Background: a bar keeps the two jaws of a log grapple in step. At each end it turns on a pin, which is the part wanted here. 1,000 are needed a year.

Measured along the pin from its seat on the outer lug:
- lug from 0 to 7.5 mm, with a slot 32.5 mm wide and 2.5 mm deep above the seat;
- the bar's hardened bush, 25 mm bore, from 8 to 23 mm;
- lever plate from 23.5 to 29.5 mm, then open space;
- lug and lever have 25 mm holes.

The pin must not turn in the lug or work its way out. It must come out with hand tools from the two open ends. The bush is greased daily, and only the lug side can be reached. The bar loads the pin with up to 58 kN.

Held on both sides of the bar, the pin bends as a short beam: 58 kN x (22.75/4 - 15/8) = 221 Nm, which on 24.85 mm is about 147 MPa. The strength is easy; wear is the harder demand. So it is turned from 42CrMo4, induction hardened, ground and zinc plated. At 24.85 mm it stays free in the bush even after pressing has closed the bore a little.

The head is a hexagon 32 mm across flats and 6 mm high. Two flats lie in the lug's slot and stop it turning. The other end has a groove for a standard 25 mm circlip, placed to leave 0.8 mm of end play beyond the lever.

Grease goes in through an M6 nipple in the head, down a 5 mm hole and out by a 3 mm cross hole at 15.5 mm, the middle of the bush.

The model, in OpenSCAD:

```openscad
// Link pin.

$fn = 96;

PLATE = 6;
FLOAT = 0.8;  // end play of a pin between its retainers
EDGE = 0.5;
LEAD = 1;
DRILL_POINT = 0.3;  // of a 118 degree drill, in diameters
GREASE = 6;
GREASE_CORE = 5;
LEVER_GAP = 74;
MAIN_HEAD_AF = 32;
NECKING_R = 1;  // round grinding relief under the heads of the pins
GREASE_WAY = 3;
GREASE_TAPPED = 9;
LEVER_Y = LEVER_GAP / 2 + PLATE;  // outer face
LINK_T = 15;
LINK_PLAY = 1;
LINK_Y = LEVER_Y + (LINK_PLAY + LINK_T) / 2;
LUG_T = 10;
LUG_SLOT_DEEP = 2.5;
LUG_Y = LEVER_Y + LINK_PLAY + LINK_T;  // inner face
LINK_PIN_D = 24.85;
LINK_HEAD_H = 6;
LINK_PIN_Y = LUG_Y + LUG_T - LUG_SLOT_DEEP;  // under the head
CLIP_GROOVE = 23.9;
CLIP_SLOT = 1.3;
CLIP_LAND = 3;
CLIP_AT = LINK_PIN_Y - LEVER_GAP / 2 + FLOAT;
LINK_PIN_L = CLIP_AT + CLIP_SLOT + CLIP_LAND;
LINK_GREASE_AT = LINK_PIN_Y - LINK_Y;
LINK_GREASE_DEEP = 24;
eps = 0.01;

// A turned piece, its half section through points [diameter, z].
module turned(points)
    rotate_extrude()
        polygon([for (p = points) [p[0] / 2, p[1]]]);

// The round relief in a shank of diameter d, above a head that ends at z = 0.
function necking(d) =
    [for (a = [0 : 7.5 : 180]) [d - 2 * NECKING_R * sin(a), NECKING_R * (1 - cos(a))]];

// A hexagon with a 30 degree chamfer around its bottom.
module hexagon(af, z0, z1) {
    wide = af * 1.2;
    drop = af * 0.1 * tan(30);
    intersection() {
        translate([0, 0, z0])
            cylinder(r = af / 2 / cos(30), h = z1 - z0, $fn = 6);
        turned([[0, z0], [af - 0.02, z0], [wide, z0 + drop], [wide, z1 + 1], [0, z1 + 1]]);
    }
}

// A hole that is drilled down from z = mouth and tapped for a nipple.
module grease_way(mouth, deep) {
    floor_z = mouth - deep;
    tapped = mouth - GREASE_TAPPED;
    turned([
        [0, floor_z - DRILL_POINT * GREASE_CORE],
        [GREASE_CORE, floor_z],
        [GREASE_CORE, tapped],
        [GREASE, tapped],
        [GREASE, mouth - EDGE * sqrt(3)],
        [GREASE + 2 * EDGE, mouth],
        [GREASE + 2 * EDGE, mouth + eps],
        [0, mouth + eps]
    ]);
}

module shank()
    turned(concat(
        [[0, -1], [LINK_PIN_D, -1]],
        necking(LINK_PIN_D),
        [
            [LINK_PIN_D, CLIP_AT],
            [CLIP_GROOVE, CLIP_AT],
            [CLIP_GROOVE, CLIP_AT + CLIP_SLOT],
            [LINK_PIN_D, CLIP_AT + CLIP_SLOT],
            [LINK_PIN_D, LINK_PIN_L - LEAD],
            [LINK_PIN_D - 2 * LEAD, LINK_PIN_L],
            [0, LINK_PIN_L]
        ]
    ));

difference() {
    union() {
        shank();
        hexagon(MAIN_HEAD_AF, -LINK_HEAD_H, 0);
    }
    mirror([0, 0, 1])
        grease_way(LINK_HEAD_H, LINK_GREASE_DEEP);
    translate([0, 0, LINK_GREASE_AT])
        rotate([0, 90, 0])
            cylinder(d = GREASE_WAY, h = LINK_PIN_D);
}
```
